A pivot bolt clamps two crossing tubes just hard enough to give a light drag. Its flat steel washers would touch the round tubes on a narrow line and mark or dent them. This part goes between washer and tube, one at each end of the bolt.

Measured from the crest of the tube along the bolt:
- the tube is 25 mm outside, with a 1.5 mm wall and a powder coat;
- the bolt is M8; the washer is 16 mm across with an 8.4 mm bore;
- the washer may sit at most 3 mm off the crest, or the bolt's thread reaches a turning tube.

The part must not turn on the paint when the stand folds. The pivot's side load passes from bolt to tube directly. Expect water and sanding dust. 80,000 are needed each year.

The part has to be flat on one side and hollow on the other, which at this volume means injection moulding. PA6 is softer than the coated steel and doesn't corrode.

The hollow has the tube's own 12.5 mm radius. Only 2 mm of plastic lies between crest and washer, within the 3 mm allowed. The body is 24 mm across, wider than the 16 mm washer, and 8 mm high, so its horns reach 6 mm down the tube's sides. They stop it turning on the paint; the sliding happens elsewhere in the stack.

Solid horns would be much thicker than the waist and could sink as they cool. They are cored out, leaving about 2 mm of wall at the rim and round the 8.5 mm bolt hole, over a 2.5 mm floor. Walls have 1° of draft, and the pocket's floor corners are rounded to 0.6 mm.

CAD program (OpenSCAD, mm):

```openscad
// Saddle washer. z = 0 is the flat face against the steel washer; the tube's crest is at z = SADDLE_WAIST, and the horns point to +z.

$fn = 96;

TUBE_D = 25;
BOLT_HOLE = 8.5; // for M8
SADDLE_D = 24;
SADDLE_H = 8;
SADDLE_WAIST = 2;
SADDLE_WALL = 2; // round the cored horns
SADDLE_FLOOR = 2.5;
DRAFT = 1;
CORNER_R = 0.6;

// how far the drafted walls lean over the full height and over the pocket depth
lean = SADDLE_H * tan(DRAFT);
pocket_lean = (SADDLE_H - SADDLE_FLOOR) * tan(DRAFT);

pocket_outer = SADDLE_D / 2 - SADDLE_WALL;
pocket_inner = BOLT_HOLE / 2 + SADDLE_WALL;

// the pocket runs on past the top, so that only its floor corners are round
over = 2 * CORNER_R;
over_lean = over * tan(DRAFT);

module body_profile() {
    polygon([
        [BOLT_HOLE / 2, 0],
        [SADDLE_D / 2, 0],
        [SADDLE_D / 2 - lean, SADDLE_H],
        [BOLT_HOLE / 2 + lean, SADDLE_H],
    ]);
}

module pocket_profile() {
    // round the pocket floor
    offset(r = CORNER_R)
        offset(delta = -CORNER_R)
            polygon([
                [pocket_outer + over_lean, SADDLE_H + over],
                [pocket_outer - pocket_lean, SADDLE_FLOOR],
                [pocket_inner + pocket_lean, SADDLE_FLOOR],
                [pocket_inner - over_lean, SADDLE_H + over],
            ]);
}

module saddle() {
    rotate_extrude()
        difference() {
            body_profile();
            pocket_profile();
        }
}

module tube() {
    translate([0, 0, SADDLE_WAIST + TUBE_D / 2])
        rotate([0, 90, 0])
            cylinder(d = TUBE_D, h = 2 * SADDLE_D, center = true);
}

difference() {
    saddle();
    tube();
}
```
